- White front shell of a reception robot's chest; it holds a screen and two microphones. One a year, indoors.
- Datum: the robot's vertical axis, and the floor.
- Stands on the waist at 1,020 mm; meets the back cover in the plane of the shoulders, through the axis.
- Chest plate: front face 25 mm behind the axis. M4 studs stand 7 mm out of it, 50 mm to each side, at 1,072 and 1,302 mm.
- Shoulder shafts: 23 mm, through the flanks 155 mm to each side at 1,305 mm, pointing 11 degrees forward and 10 degrees down.
- Neck: 56 mm, on the axis. The head's underside is at 1,422 mm, and reaches 78 mm forward, 54 mm back and 67 mm to each side; it turns 80 and nods 20 degrees each way, the nod about an axis at 1,452 mm. Leave 25 mm under it.
- Screen: 194 × 88 × 6 mm, centred at 1,223 mm.
- Microphones: 20 mm round, with USB plugs.
- Push: 65 N rearward at 1,305 mm.

One large shell with seats and posts inside, made once a year, is a print. PETG with a 3 mm wall is filled and painted white.

Four posts run back from the front wall to the chest plate, 13 mm thick there and about 20 mm at the wall, with holes for M4 inserts. The push goes mostly into the upper pair, about 33 N each. The shell is printed upright, so the layers run along the posts and a knock does not split them.

The screen's opening is 186 × 80 mm, which laps each edge by 4 mm. Pads above and below it take M3 inserts for clamps behind the screen. The holes for shafts and neck are 28 and 59 mm, which leaves 2.5 and 1.5 mm all round.

The top slopes down to the front and rises to a dome at the neck, low enough to leave the 25 mm. Near its front edge are two microphone sockets. Their undersides grow from the front wall at 45 degrees, and a slot in each floor passes the plug.

CAD program (CadQuery, mm):

```python
"""Chest."""

import math
import cadquery as cq

WAIST_Z, CHEST_Z = 864, 1020
TORSO_WALL = 3
TORSO_SEAM = 0.6
FLANK_X, FLANK_YAW, FLANK_TILT, SHOULDER_Z = 155, 11, 10, 1305
CHEST_FRONT = 110
FLANK_SLOPE = math.tan(math.radians(FLANK_TILT)) / math.cos(math.radians(FLANK_YAW))


def flank(z):
    return FLANK_X + (z - SHOULDER_Z) * FLANK_SLOPE


TORSO = [(WAIST_Z, 107, 0, 107, 107, 105, 105), (925, 112, 0, 109, 106, 104, 103), (985, 117, 2, CHEST_FRONT, 104, 99, 97),
         (1050, 112, 10.5, CHEST_FRONT, 104, 87, 83), (1115, flank(1115), FLANK_YAW, CHEST_FRONT, 107, 60, 68),
         (1180, flank(1180), FLANK_YAW, CHEST_FRONT, 113, 20, 58), (1255, flank(1255), FLANK_YAW, CHEST_FRONT, 120, 22, 52),
         (1335, flank(1335), FLANK_YAW, CHEST_FRONT, 124, 28, 48), (1425, flank(1425) + 2, FLANK_YAW, CHEST_FRONT, 126, 30, 44)]
TORSO_TOP = [(-125, 1332, 0), (-60, 1348, 0), (0, 1365, -6), (50, 1370, -19), (85, 1381, -18), (113, 1407, 9), (140, 1421, 22)]
TOP_SPAN, TOP_EDGE = 200, 5
DOME = [(76, 1336), (67, 1357), (51, 1372), (26, 1382)]  # radius, height
SCREEN_W, SCREEN_H, SCREEN_Z = 186, 80, 1223
PORT_D, PORT_X, PORT_Y = 20, 92, -91
HEAD_Z = 1422
NECK_D = 56
MAST = 40
MAST_Y = 48
BEAM_Z = 1348
BEAM_T = 4
BEAM_TOP = BEAM_Z + BEAM_T
PLATE_T = 3
PLATE_Y = MAST_Y - MAST / 2 - PLATE_T
CHEST_POSTS = [(x, z) for z in (1072, 1302) for x in (50, -50)]
SCREEN, SCREEN_BAR_PITCH, SCREEN_BAR_X = (194, 88, 6), 104, 70
FOAM_GAP = 2
SHAFT_NECK = 23
INSERT_M3 = (4, 5)
INSERT_M4 = (5, 8)


def even(rows, count=26):
    """Rows at even steps, on curves through the given ones that never overshoot them."""
    steps = [math.hypot(b[0] - a[0], max(abs(v - u) for u, v in zip(a[1:5], b[1:5]))) for a, b in zip(rows, rows[1:])]
    rates = [[(v - u) / h for u, v in zip(a, b)] for a, b, h in zip(rows, rows[1:], steps)]
    slopes = [rates[0], *([2 * p * q / (p + q) if p * q > 0 else 0 for p, q in zip(a, b)] for a, b in zip(rates, rates[1:])), rates[-1]]
    out = []
    for i in range(count):
        s, k = i * sum(steps) / (count - 1), 0
        while k < len(steps) - 1 and s > steps[k]:
            s, k = s - steps[k], k + 1
        t, h = s / steps[k], steps[k]
        out.append([(1 + 2 * t) * (1 - t) ** 2 * a + t * (1 - t) ** 2 * h * p + t * t * (3 - 2 * t) * b + t * t * (t - 1) * h * q
                    for a, b, p, q in zip(rows[k], rows[k + 1], slopes[k], slopes[k + 1])])
    return out


def bell(rows, inset=0.0):
    """A full round body about Z under a curve through (radius, height) rows; inset moves the curve inward."""
    points = rows
    if inset:
        curve = cq.Edge.makeSpline([cq.Vector(r, z, 0) for r, z in rows])
        spots = [k / 40 for k in range(41)]
        moved = [curve.positionAt(s) + curve.tangentAt(s).cross(cq.Vector(0, 0, -inset)) for s in spots]
        points = [(p.x, p.y) for p in moved]
    return (
        cq.Workplane("YZ")
        .spline(points)
        .lineTo(0, points[-1][1])
        .lineTo(0, points[0][1])
        .close()
        .revolve(360, (0, 0), (0, 1))
    )


def torso_section(z, half, yaw, front, back, front_r, back_r, inset=0.0):
    """A trapezium with round corners, wider at the back."""
    lean = math.tan(math.radians(yaw))
    half -= inset * math.hypot(1, lean, FLANK_SLOPE)
    corners = [cq.Vector(s * (half + lean * y), y, z)
               for s, y in ((1, inset - front), (1, back - inset), (-1, back - inset), (-1, inset - front))]
    face = cq.Face.makeFromWires(cq.Wire.makePolygon(corners, close=True))
    face = face.fillet2D(front_r - inset, [v for v in face.Vertices() if v.Y < 0])
    face = face.fillet2D(back_r - inset, [v for v in face.Vertices() if v.Y > back - inset - 0.01])
    return face.outerWire()


def torso_body(inset=0.0):
    """Waist and chest as one body, with the sloping top and the dome round the neck."""
    lids = []
    for side in (-1, 0, 1):
        top = [cq.Vector(side * TOP_SPAN, y, z - fall * abs(side) - 1.3 * inset) for y, z, fall in TORSO_TOP]
        above = [top[-1], top[-1] + cq.Vector(0, 0, 60), top[0] + cq.Vector(0, 0, 150), top[0]]
        slope = cq.Edge.makeSpline(top, parameters=[y for y, *_ in TORSO_TOP])
        lids.append(cq.Wire.assembleEdges([slope, *cq.Wire.makePolygon(above).Edges()]))
    body = cq.Workplane(obj=cq.Solid.makeLoft([torso_section(*row, inset) for row in even(TORSO)]))
    body = body.cut(cq.Workplane(obj=cq.Solid.makeLoft(lids)))
    if not inset:
        body = body.faces(">Z").edges().fillet(TOP_EDGE)
    return body.union(bell(DOME, inset))


def torso_front():
    """What lies above the waist, in front of the shoulders' axes."""
    room = cq.Workplane("XY", origin=(-250, -200, CHEST_Z + 0.05)).box(
        500, 200 - TORSO_SEAM / 2, HEAD_Z + 20 - CHEST_Z - 0.05, centered=False)
    neck = cq.Workplane("XY", origin=(0, 0, BEAM_TOP)).circle((NECK_D + 3) / 2).extrude(60)
    shaft = (
        cq.Workplane("XY")
        .cylinder(20, (SHAFT_NECK + 5) / 2)
        .rotate((0, 0, 0), (0, 1, 0), 90 + FLANK_TILT)
        .rotate((0, 0, 0), (0, 0, 1), -FLANK_YAW)
        .translate((FLANK_X, 0, SHOULDER_Z))
    )
    shell = torso_body().cut(torso_body(TORSO_WALL))
    return shell.intersect(room).cut(neck).cut(shaft).cut(shaft.mirror("YZ"))


SCREEN_AT = cq.Plane(origin=(0, TORSO_WALL + 1.5 - CHEST_FRONT, SCREEN_Z), xDir=(1, 0, 0), normal=(0, 1, 0))  # Z points into the chest
PORT_Z, CLAMP_Z = 1334, SCREEN[2] + FOAM_GAP
PORTS = [(PORT_X, PORT_Y), (-PORT_X, PORT_Y)]


def make_chest():
    core = torso_body(TORSO_WALL / 2)

    # sockets of the two microphones; they grow out of the front wall at 45 degrees
    below = (
        cq.Workplane("YZ")
        .polyline([(PORT_Y - 60, PORT_Z - 82), (PORT_Y + 60, PORT_Z - 82), (PORT_Y + 60, PORT_Z + 38)])
        .close()
        .extrude(200, both=True)
    )
    sockets = (
        cq.Workplane("XY", origin=(0, 0, PORT_Z - 50))
        .pushPoints([(x, y - 15) for x, y in PORTS])
        .slot2D(30 + PORT_D + 5, PORT_D + 5, 90)
        .extrude(70)
        .cut(below)
        .intersect(core)
    )

    # four posts from the chest plate to the shell in front of it
    cones = [cq.Solid.makeCone(6.5, 10.5, 150, cq.Vector(x, PLATE_Y, z), cq.Vector(0, -1, 0)) for x, z in CHEST_POSTS]
    posts = cq.Workplane(obj=cq.Compound.makeCompound(cones)).intersect(core)

    # the screen's seat
    seat = cq.Workplane(SCREEN_AT).rect(SCREEN[0], SCREEN_BAR_PITCH + 10).extrude(-2.5)
    pads = (
        cq.Workplane(SCREEN_AT)
        .workplane(offset=-2.5)
        .rarray(2 * SCREEN_BAR_X, SCREEN_BAR_PITCH, 2, 2)
        .rect(12, SCREEN_BAR_PITCH - SCREEN[1] - 0.6)
        .extrude(CLAMP_Z + 2.5)
    )
    stops = (
        cq.Workplane(SCREEN_AT)
        .workplane(offset=-2.5)
        .pushPoints([(s * (SCREEN[0] / 2 + 1.8), -SCREEN_H / 2 + 8) for s in (1, -1)])
        .rect(3, 16)
        .extrude(CLAMP_Z + 2.5)
    )
    screws = (
        cq.Workplane(SCREEN_AT)
        .workplane(offset=CLAMP_Z)
        .rarray(2 * SCREEN_BAR_X, SCREEN_BAR_PITCH, 2, 2)
        .circle(INSERT_M3[0] / 2)
        .extrude(-INSERT_M3[1] - 2)
    )
    window = (
        cq.Workplane(SCREEN_AT)
        .workplane(offset=1)
        .rect(SCREEN_W, SCREEN_H)
        .extrude(-10)
        .edges("|Y")
        .fillet(2)
    )

    microphones = cq.Workplane("XY", origin=(0, 0, PORT_Z - 8)).pushPoints(PORTS).circle((PORT_D + 0.5) / 2).extrude(40)
    plugs = cq.Workplane("XY", origin=(0, 0, PORT_Z - 40)).pushPoints(PORTS).rect(16.6, 9).extrude(40)  # the floor passes a USB-A plug
    inserts = (
        cq.Workplane("XZ", origin=(0, PLATE_Y, 0))
        .pushPoints(CHEST_POSTS)
        .circle(INSERT_M4[0] / 2)
        .extrude(INSERT_M4[1] + 4)
    )

    return (
        torso_front()
        .union(posts)
        .union(seat)
        .union(pads)
        .union(stops)
        .cut(screws)
        .cut(window)
        .union(sockets)
        .cut(microphones)
        .cut(plugs)
        .cut(inserts)
    )


result = make_chest()
```
